A sheet-steel hood, 70 mm wide and weighing about 1 kg, reaches 140 mm behind a moving column to cover its gear rack, and needs a foot by which it is held to the column's flat rear face. Heights count from the column's middle: the rack is 20 mm wide, stands 19 mm proud and ends at 166 mm; the column has two M6 threads at 196 mm, 40 mm apart; the hood's 2 mm top sheet has its upper face at 178 mm; an overhanging plate closes the space at 220 mm. The hood must come off for service and stand the odd knock in a dusty workshop. Yearly need: 400.

Everything the hood weighs hangs behind the column, so its foot is pulled off at the top and pressed on at the bottom. The plate therefore runs well below its screws: its lower edge is 60 mm under them and bears on the column as a heel.

The rack's upper end is in the way there, so the plate is a fork. Its slot is 24 mm wide, which leaves 2 mm on each side of the rack, and ends about 10 mm above it. That is level with the underside of the hood's top sheet, so the slot doesn't open above the hood.

It is laser cut from 5 mm S235, which welds readily to the hood, and needs no bend or machining. Two 6.6 mm holes take the M6 screws. The outline is 70 x 72 mm, as wide as the hood, and stops 12 mm below the overhanging plate.

The part in CadQuery (millimetres):

```python
"""Hood plate. Straddles the rack's upper end; the hood is welded on it.
Origin: on the column's rear face, 20 above its middle; y up, z away from the column."""

import cadquery as cq

M6_CLEAR = 6.6
SHEET = 2
RACK_SIDE = 20
HOOD_W = 70
HOOD_UP = 158
HOOD_TAB = 30
HOOD_PLATE_T = 5
HOOD_SCREWS = (-20, 20)
HOOD_SCREW_UP = 176
HOOD_HEEL = 116

fork, low, top = RACK_SIDE / 2 + 2, HOOD_HEEL, HOOD_UP + HOOD_TAB
fork_top = HOOD_UP - SHEET

slot = (
    cq.Workplane("XY")
    .moveTo(0, (low + fork_top) / 2)
    .rect(2 * fork, fork_top - low)
    .extrude(HOOD_PLATE_T)
    .edges("|Z and >Y")
    .fillet(1)
)

plate = (
    cq.Workplane("XY")
    .moveTo(0, (low + top) / 2)
    .rect(HOOD_W, top - low)
    .extrude(HOOD_PLATE_T)
    .edges("|Z")
    .fillet(3)
    .cut(slot)
    .faces(">Z")
    .workplane(origin=(0, 0, HOOD_PLATE_T))
    .pushPoints([(x, HOOD_SCREW_UP) for x in HOOD_SCREWS])
    .hole(M6_CLEAR)
)

result = plate
```
